Four of these carry a 21 g camera gimbal on a drone and keep the shake of its rotors, 150 Hz in hover, out of the picture. Each joins two plastic plates, both 1.2 mm thick and held 3 mm apart, through 5.4 mm holes that lie in line, and must go in by hand and stay in. It works from 0 to 40 °C, and with 240,000 a year it has to be a single piece.

The gimbal has to bounce far below 150 Hz. A solid plug of soft rubber, 5.4 mm across and 3 mm high, has about 7.6 N/mm, and four of them under 21 g resonate near 190 Hz. That would let the shake through.

So I make a hollow bulb, 7.6 mm across with a 0.5 mm wall, whose sloping shoulders bend like washers. In silicone of 30 Shore A I estimate 0.44 N/mm, still to be tested. Four give 46 Hz, and the gimbal's weight sinks them by only 0.12 mm.

Each end has a 5.4 mm neck for the plate and a 6.6 mm bead beyond it. The piece is hollow right through, so the bead folds inward as it's pulled through its hole and then springs out.

It is pressed in a mould split along its axis, and the soft rubber strips off the bulbed core.

The part in FreeCAD (millimetres):

```python
"""Damper. A thin-walled bulb with a neck and a bead at each end; z = 0 is its middle. Its shoulders bend like washers."""

import math
import FreeCAD as App
import Part
from FreeCAD import Vector

DECK = 1.2
DAMPER_NECK, DAMPER_BEAD, DAMPER_BEAD_H, DAMPER_BALL, DAMPER_GAP, DAMPER_WALL = 5.4, 6.6, 0.9, 7.6, 3, 0.5
DAMPER_DROP, DAMPER_ROUND = 0.3, 0.8  # in 30 Shore A each gives 0.44 N/mm: the 21 g gimbal bounces at 46 Hz, a third of the rotors' hover speed


def corner(before, at, after, radius):
    """Start, middle and end of the arc that rounds a corner."""
    u, v = (before - at).normalize(), (after - at).normalize()
    half = u.getAngle(v) / 2
    reach = radius / math.tan(half)
    return at + u * reach, at + (u + v).normalize() * (radius / math.sin(half) - radius), at + v * reach


def outline(points):
    """A closed outline in the XZ plane through corners (x, z) or (x, z, radius)."""
    given = [Vector(p[0], 0, p[1]) for p in points]
    turns = []
    for k, point in enumerate(points):
        if len(point) > 2:
            turns.append(corner(given[k - 1], given[k], given[(k + 1) % len(given)], point[2]))
        else:
            turns.append((given[k],))
    edges = []
    for last, turn in zip([turns[-1], *turns], turns):
        edges.append(Part.LineSegment(last[-1], turn[0]).toShape())
        if len(turn) > 1:
            edges.append(Part.Arc(*turn).toShape())
    return Part.Face(Part.Wire(edges))


seat, neck, ball, wall = DAMPER_GAP / 2, DAMPER_NECK / 2, DAMPER_BALL / 2, DAMPER_WALL
top, slope = seat + DECK + DAMPER_BEAD_H, DAMPER_DROP / (ball - neck)
inner = seat - wall * math.hypot(1, slope)
outside = [(ball, seat - DAMPER_DROP, DAMPER_ROUND), (neck, seat), (neck, seat + DECK), (DAMPER_BEAD / 2, seat + DECK), (DAMPER_BEAD / 2, top - 0.4), (neck, top)]
inside = [(neck - wall, top), (neck - wall, inner + slope * wall), (ball - wall, inner - slope * (ball - wall - neck), DAMPER_ROUND - wall)]
below = lambda half: [(r, -z, *rest) for r, z, *rest in reversed(half)]
damper = outline([*outside, *inside, *below(inside), *below(outside)]).revolve(Vector(0, 0, 0), Vector(0, 0, 1), 360)

result = damper
Part.show(result)
```
